Body of a fanless servo motor; 3,000 a year. Sizes in mm; z runs rearward from the mounting face, y up.

- Front flange ends at z = 16, rear shield begins at z = 296. Each has a 118 spigot, up to 9 long, with an O-ring, and M6 screws at x ±35.5, y ±61.5.
- Stator: steel, 116.2 across, z = 85 to 185, entering from the front. It must stay gripped to 170 °C and pass on its heat. End turns and brake need a 112 bore.
- Four M10 bolts on a 165 circle, at 45°, need 24 across for heads and socket.
- On top, a connector elbow with a 49 × 40 foot centred at z = 265.5 and M3 screws at x ±20.5, z = 256.5 and 280. It needs metal contact, a 1.5 gasket round a 31 × 27 opening centred at z = 264, an M4 earth screw at x = 6.5, z = 272 and a 12 lead bush at z = 260.
- Rating plate: 1.6 pins at x = 5.5, z = 33 and 104.
- Torque 9 N m; coolant spray; at most 155 square.

One section can serve the full 280 mm, so the body is a 6063-T6 extrusion, sawn, bored, drilled, milled and painted.

The outside is 140 square. Its corners are hollowed to 45.5 mm from the centrelines, which leaves 12.8 mm from each bolt's axis to the nearest wall. Over the stator the wall is still 11.4 mm there and 12 mm at the middle of each side. Three grooves, 3 × 3 mm, run near each edge of each side, where the square is thickest, and add cooling surface.

The stator seat is bored 115.9, +0.035/0, a 0.3 mm shrink. Ahead of it the bore opens to 116.9, so the stack reaches its seat without rubbing. Behind it the bore drops to 114 and forms the stop.

The shrink is sized for 170 °C. From 20 °C up to there aluminium outgrows steel by 11.4 × 10⁻⁶ × 116 × 150 = 0.198 mm. A 0.2 mm shrink would leave 0.002 mm of grip, less than any tolerance on the bore. Of the 0.3 mm, 0.1 mm is left at 170 °C, or 0.07 mm with the bore at its largest. Cold, it stresses the wall to about 130 MPa, against a yield of 160 MPa.

Under the elbow a well 1.2 mm deep takes the 1.5 mm gasket. The foot therefore closes on metal with the gasket squeezed by 0.3 mm, and the bare floor takes the earth screw. The well and the face under the foot are masked before painting.

CAD program (FreeCAD, mm):

```python
"""Housing."""

import FreeCAD as App
import Part
from FreeCAD import Vector

SIDE = 140  # across the flats of flange and housing
SPIGOT_D = 118
FLANGE_T = 16
TIE_X = 35.5
TIE_Y = 61.5
HOUSING_END = 296
NOTCH, NOTCH_R = 45.5, 12  # the hollowed corners
GROOVES, GROOVE_FIRST, GROOVE_PITCH, GROOVE_W, GROOVE_DEEP, RIB_R = 3, 30.5, 5.5, 3, 3, 0.8
HOUSING_BORE, SEAT_DEEP, TIE_TAP = 114, 10, 17
PLATE_X = -5.5
PLATE_Y = 68.5
PLATE_PINS = 71
OPENING_Y, OPENING_D = 260, 12.1  # for the leads' bush
WELL_DEEP = 1.2
WELL_RIM = 2.7
EARTH_X = -6.5
EARTH_Y = 272
SHEET, SHEETS = 0.5, 200
STATOR_D = 115.9  # the stator's seat, +0.035/0: a shrink of 0.3, which keeps its grip up to 170 C
STACK_AT = 85
STACK = SHEET * SHEETS
STACK_END = STACK_AT + STACK
ELBOW_Y = 265.5
FOOT_SCREW_X = 20.5
FOOT_SCREW_FRONT = -9
FOOT_SCREW_BACK = 14.5
FOOT_SCREWS = [(x, y) for y in (FOOT_SCREW_FRONT, FOOT_SCREW_BACK) for x in (-FOOT_SCREW_X, FOOT_SCREW_X)]
ROOM_W = 31
ROOM_L = 27
ROOM_R = 9
ROOM_Y = -1.5
TIES = [(x, y) for x in (-TIE_X, TIE_X) for y in (-TIE_Y, TIE_Y)]


def reach(edge):
    """How far out towards the sides of the square a lengthwise edge lies."""
    at = edge.CenterOfMass
    return max(abs(at.x), abs(at.y))


def edges_along(shape, axis):
    """Edges of a shape that run along an axis."""
    return [e for e in shape.Edges if abs(e.tangentAt(e.FirstParameter).dot(axis)) > 0.999]


def housing_seat(end, way):
    """Corners of a spigot's seat, from its lead-in at the end face inward."""
    return [(SPIGOT_D / 2 + 0.6, end), (SPIGOT_D / 2, end + way * 1.6), (SPIGOT_D / 2, end + way * SEAT_DEEP)]


STATOR_SEAT = [(STATOR_D / 2 + 0.5, FLANGE_T + SEAT_DEEP + 1), (STATOR_D / 2 + 0.5, STACK_AT - 4), (STATOR_D / 2, STACK_AT - 1), (STATOR_D / 2, STACK_END)]  # relieved up to the stack
HOUSING_FRONT = [*housing_seat(FLANGE_T, 1), *STATOR_SEAT, (HOUSING_BORE / 2, STACK_END)]
HOUSING_REAR = [*housing_seat(HOUSING_END, -1), (HOUSING_BORE / 2, HOUSING_END - SEAT_DEEP)]
PIN_HOLES = [(PLATE_X, PLATE_Y + y) for y in (-PLATE_PINS / 2, PLATE_PINS / 2)]
PIN_DEEP, FOOT_TAP = 5, 9.5
WELL = ROOM_W + 2 * WELL_RIM, ROOM_L + 2 * WELL_RIM, ROOM_R + WELL_RIM

length = HOUSING_END - FLANGE_T
grooves = [
    (way * (GROOVE_FIRST + k * GROOVE_PITCH), side)
    for k in range(GROOVES)
    for way in (-1, 1)
    for side in (-SIDE / 2, SIDE / 2)
]


def bar(x, y, width, height):
    """A bar as long as the housing, centred on x, y."""
    return Part.makeBox(width, height, length, Vector(x - width / 2, y - height / 2, FLANGE_T))


# The square with hollowed corners, and grooves along each edge of each side
corner = SIDE - 2 * NOTCH
cuts = [bar(x, y, corner, corner) for x in (-SIDE / 2, SIDE / 2) for y in (-SIDE / 2, SIDE / 2)]
cuts += [bar(x, y, GROOVE_W, 2 * GROOVE_DEEP) for x, y in grooves]
cuts += [bar(y, x, 2 * GROOVE_DEEP, GROOVE_W) for x, y in grooves]
housing = bar(0, 0, SIDE, SIDE).cut(cuts)
for out, radius in ((NOTCH, NOTCH_R), (SIDE / 2 - GROOVE_DEEP, 1.2), (SIDE / 2, RIB_R)):
    edges = [e for e in edges_along(housing, Vector(0, 0, 1)) if abs(reach(e) - out) < 0.01]
    housing = housing.makeFillet(radius, edges)

# Bore with its seats
profile = [(0, FLANGE_T), *HOUSING_FRONT, *HOUSING_REAR[::-1], (0, HOUSING_END), (0, FLANGE_T)]
bore = Part.Face(Part.makePolygon([Vector(x, 0, z) for x, z in profile]))
bore = bore.revolve(Vector(0, 0, 0), Vector(0, 0, 1), 360)
housing = housing.cut(bore)

# Tie holes, into both ends
for z, way in ((FLANGE_T, 1), (HOUSING_END, -1)):
    for diameter, depth in ((6, TIE_TAP), (5, TIE_TAP + 3)):
        housing = housing.cut([
            Part.makeCylinder(diameter / 2, depth, Vector(x, y, z), Vector(0, 0, way))
            for x, y in TIES
        ])

# Holes in the top
foot_holes = [(x, ELBOW_Y + y) for x, y in FOOT_SCREWS]
for points, diameter, depth in (
    (foot_holes, 3, FOOT_TAP),
    (foot_holes, 2.5, FOOT_TAP + 2),
    (PIN_HOLES, 1.6, PIN_DEEP),
    ([(EARTH_X, EARTH_Y)], 4, 16),
    ([(0, OPENING_Y)], OPENING_D, 16),
):
    housing = housing.cut([
        Part.makeCylinder(diameter / 2, depth, Vector(-x, SIDE / 2, y), Vector(0, -1, 0))
        for x, y in points
    ])

# Well around the opening
well = Part.makeBox(
    WELL[0], 2 * WELL_DEEP, WELL[1],
    Vector(-WELL[0] / 2, SIDE / 2 - WELL_DEEP, ELBOW_Y + ROOM_Y - WELL[1] / 2),
)
well = well.makeFillet(WELL[2], edges_along(well, Vector(0, 1, 0)))
housing = housing.cut(well)

result = housing.removeSplitter()
Part.show(result)
```
